The air cylinder of a valve actuator needs a lid that also stops the piston on its opening stroke. Heights are from the housing's end face, up being outward; x and y start at the cylinder's axis.

- Housing: 69 mm round with flats 49 mm apart, y = ±24.5. Bore 40 mm, flared over its first 1.2 mm. M4 threads at (±22.1, ±15.5). A 1.6 mm air inlet enters the bore, centred at −7.5 mm.
- Piston: its 32 mm crown must stop at −5.5 mm. A boss, nut and shaft end, up to 16 mm across, stand 7 mm above the crown.
- A cover sits on the lid, held by two M3 screws at (0, ±14) that reach 5 mm into it.
- Dry air at 5.5 bar, pushing with 690 N; the piston lands with up to 650 N.
- Up to 60 °C. Weight matters.
- Build rate: 300 a year.

Lid and piston stop are one piece: a 6 mm plate with a 39.9 mm spigot that reaches 5.5 mm into the bore. The spigot's end halts the piston's crown and still leaves the air inlet 1.2 mm clear. A pocket 18 mm across and 8 mm deep takes the nut and shaft end with 1 mm to spare.

The part holds about 22 cm³ of metal. In 6061 aluminium that is 60 g, against nearly 180 g in stainless steel. It is turned, then the flats and holes are milled, and it is anodised black.

An O-ring of 2 mm cord seals the spigot. Its groove leaves 1.65 mm of depth in the bore, a squeeze of 17.5%. The groove starts 1.4 mm below the plate, just past the bore's flare.

Four M4 screws share the air's force, 690/4 = 173 N each. The cover's M3 threads lie over the spigot, where the metal is 11.5 mm thick, so they can be 6.5 mm deep and still blind. A through hole there would leak air.

The model, in CadQuery:

```python
"""Cylinder top."""

from math import cos, radians, sin, tan
import cadquery as cq

SIDES = (1, -1)
PITCH = {3: 0.5, 4: 0.7, 5: 0.8, 8: 1.25}
CLEARANCE = {3: 3.4, 4: 4.5}
EDGE = 0.5
BREAK = 0.2
DRILL_POINT = 140
FLOAT = 0.1
PLATE_W = 49
SCREW = 4
CYLINDER_D = 69
TOP_T = 6
PISTON_BORE = 40
TOP_CIRCLE = 54
TOP_ANGLE = 35
TOP_SCREWS = [(a * TOP_CIRCLE / 2 * cos(radians(TOP_ANGLE)), b * TOP_CIRCLE / 2 * sin(radians(TOP_ANGLE))) for a in SIDES for b in SIDES]
SPIGOT_L, NUT_POCKET_D, NUT_POCKET_H = 5.5, 18, 8
COVER_SCREW = 3
COVER_SCREW_Y = 14
COVER_DEPTH = 6.5
COVER_SCREWS = [(0, s * COVER_SCREW_Y) for s in SIDES]
AIR_GROOVE_D = 36.7
AIR_GROOVE_W = 2.7
LAND = 1.4


def tapped(d, depth):
    """A blind thread down from the origin, drilled three pitches deeper."""
    drill = d - PITCH[d]
    drill_depth = depth + 3 * PITCH[d]
    point = drill / 2 / tan(radians(DRILL_POINT / 2))
    return (
        cq.Workplane("XZ")
        .polyline([
            (0, 0),
            (d / 2, 0),
            (d / 2, -depth),
            (drill / 2, -depth),
            (drill / 2, -drill_depth),
            (0, -drill_depth - point),
        ])
        .close()
        .revolve(360, (0, 0), (0, 1))
    )


def barrel(height):
    """The round with two flats that housing, cylinder top and cover share."""
    flats = cq.Workplane("XY").rect(2 * CYLINDER_D, PLATE_W).extrude(height)
    return cq.Workplane("XY").circle(CYLINDER_D / 2).extrude(height).intersect(flats)


top = (
    barrel(TOP_T)
    .faces(">Z").edges().chamfer(EDGE)
    .faces("<Z").edges().chamfer(BREAK)
)

spigot = cq.Workplane("XY").circle((PISTON_BORE - FLOAT) / 2).extrude(-SPIGOT_L)
air_groove = (
    cq.Workplane("XY", origin=(0, 0, LAND - SPIGOT_L))
    .circle(PISTON_BORE / 2)
    .circle(AIR_GROOVE_D / 2)
    .extrude(AIR_GROOVE_W)
)
nut_pocket = (
    cq.Workplane("XY", origin=(0, 0, -SPIGOT_L))
    .circle(NUT_POCKET_D / 2)
    .extrude(NUT_POCKET_H)
)
screw_holes = (
    cq.Workplane("XY", origin=(0, 0, -1))
    .pushPoints(TOP_SCREWS)
    .circle(CLEARANCE[SCREW] / 2)
    .extrude(TOP_T + 2)
)

top = top.union(spigot).cut(air_groove).cut(nut_pocket).cut(screw_holes)
for x, y in COVER_SCREWS:
    top = top.cut(tapped(COVER_SCREW, COVER_DEPTH).translate((x, y, TOP_T)))

result = top
```
